This rotating sleeve of a keyless drill chuck ties the front hood to a ball thrust race. Yearly need: 10,000. Positions are forward from its rear face.

- It turns on a 27.97 mm journal, with 0.05 mm of play at most. The journal ends at a 37.8 mm flange at 32.5 mm.
- Twenty 5 mm balls sit between that flange and the sleeve, in a corner race of 2.6 mm radius on the journal.
- A guide of 38.17 mm diameter fits inside from 37.7 mm forward. Its 4 mm pin, centred at 49.5 mm, stands out 2.6 mm and must be driven round; the guide enters from the front.
- The hood's rear face is at 36.5 mm. It has a 45.5 mm centring bore to 43.5 mm, then an M45 x 1 thread from 45.5 to 55.7 mm.
- Open jaws sweep the space ahead of 56.5 mm.
- A fixed collar, 46 mm inside, covers the first 4 mm.
- Thrust between hood and balls: 17.7 kN.

Run-out depends on the bores, race and hood seat sharing one axis. The sleeve is turned from 16MnCr5 tube, slotted, case-hardened, and ground on all of these in one holding.

The rear bore is 28 mm, with 26.5 mm of bearing length. It steps out to 38.2 mm at 27.5 mm, where a 2.6 mm radius forms the outer race. A 45.48 mm spigot centres the hood with 0.02 mm of play, and the shoulder behind it takes the tightening load. A relief at the shoulder lets the wheel run out.

The weakest ring is the thread relief, 43.5 mm outside and 38.2 mm inside: 17.7 kN / 340 mm² = 52 MPa. The 4.2 mm pin slot is open at the front so that the guide can slide in. The sleeve ends at 54.5 mm, 2 mm short of the jaws. The 44.5 mm rear lip turns freely inside the collar.

The part in OpenSCAD (millimetres):

```openscad
// Shell. z counts forward from the collar's back face, 8.5 mm behind the sleeve's rear face.

$fn = 180;

EDGE = 0.5;  // chamfer of edges
RELIEF_W = 1.5;  // undercut where a grinding wheel runs out
RELIEF = 0.3;
RAMP = 0.3;  // slope into an undercut
ROOT_R = 0.6;  // radius at its shoulder
HUB_L = 8;
SHELL_Z = HUB_L + 0.5;
LIP_D = 44.5;
LIP_Z = 12;
NECK_D = 41.5;
NECK_Z = 31.5;
BAND_D = 48.5;
BAND_Z = 36.5;
SEAM_Z = 45;
SHELL_END_Z = 63;
JOURNAL_D = 28;
RACE_D = 38.2;
RACE_Z = 36;
RACE_R = 2.6;
SPIGOT_D = 45.5;  // ground, centres the hood and its cone
SPIGOT_Z = 52;
SPIGOT_FIT = 0.02;
SPIGOT_LEAD = 0.3;
HOOD_THREAD = 45;
NECKING_D = 43.5;  // thread relief
NECKING_W = 2;
PIN_Z = 58;
PIN_SLOT_W = 4.2;  // takes the pin's free end
PIN_ANGLE = 180;  // midway between two jaws

flare = (LIP_D - NECK_D) / 2;
lead = (HOOD_THREAD - NECKING_D) / 2;
spigot = (SPIGOT_D - SPIGOT_FIT) / 2;

// points of a quarter circle about (x, z), counterclockwise from angle a
function quarter(x, z, r, a, n = 24) =
    [for (i = [0 : n]) [x + r * cos(a + 90 * i / n), z + r * sin(a + 90 * i / n)]];

module section() {
    polygon(concat(
        [
            [LIP_D / 2, SHELL_Z + EDGE], [LIP_D / 2 - EDGE, SHELL_Z],
            [JOURNAL_D / 2 + EDGE, SHELL_Z], [JOURNAL_D / 2, SHELL_Z + EDGE],
            [JOURNAL_D / 2, RACE_Z - EDGE], [JOURNAL_D / 2 + EDGE, RACE_Z]
        ],
        quarter(RACE_D / 2 - RACE_R, RACE_Z + RACE_R, RACE_R, 270),
        [
            [RACE_D / 2, SHELL_END_Z - EDGE], [RACE_D / 2 + EDGE, SHELL_END_Z],
            [NECKING_D / 2, SHELL_END_Z], [HOOD_THREAD / 2, SHELL_END_Z - lead],
            [HOOD_THREAD / 2, SPIGOT_Z + NECKING_W + lead], [NECKING_D / 2, SPIGOT_Z + NECKING_W]
        ],
        quarter(NECKING_D / 2 + ROOT_R, SPIGOT_Z + ROOT_R, ROOT_R, 180),
        [
            [spigot - SPIGOT_LEAD, SPIGOT_Z], [spigot, SPIGOT_Z - SPIGOT_LEAD],
            [spigot, SEAM_Z + RELIEF_W + RELIEF / RAMP], [spigot - RELIEF, SEAM_Z + RELIEF_W]
        ],
        quarter(spigot - RELIEF + ROOT_R, SEAM_Z + ROOT_R, ROOT_R, 180),
        [[BAND_D / 2, SEAM_Z], [BAND_D / 2, BAND_Z], [NECK_D / 2, NECK_Z]],
        quarter(LIP_D / 2, LIP_Z + flare, flare, 180)
    ));
}

// slot for the drive pin
module pin_slot() {
    rotate([0, 0, PIN_ANGLE])
        rotate([90, 0, 90])
            linear_extrude(HOOD_THREAD)
                hull()
                    for (z = [PIN_Z - EDGE, SHELL_END_Z])
                        translate([0, z]) circle(d = PIN_SLOT_W);
}

difference() {
    rotate_extrude() section();
    pin_slot();
}
```
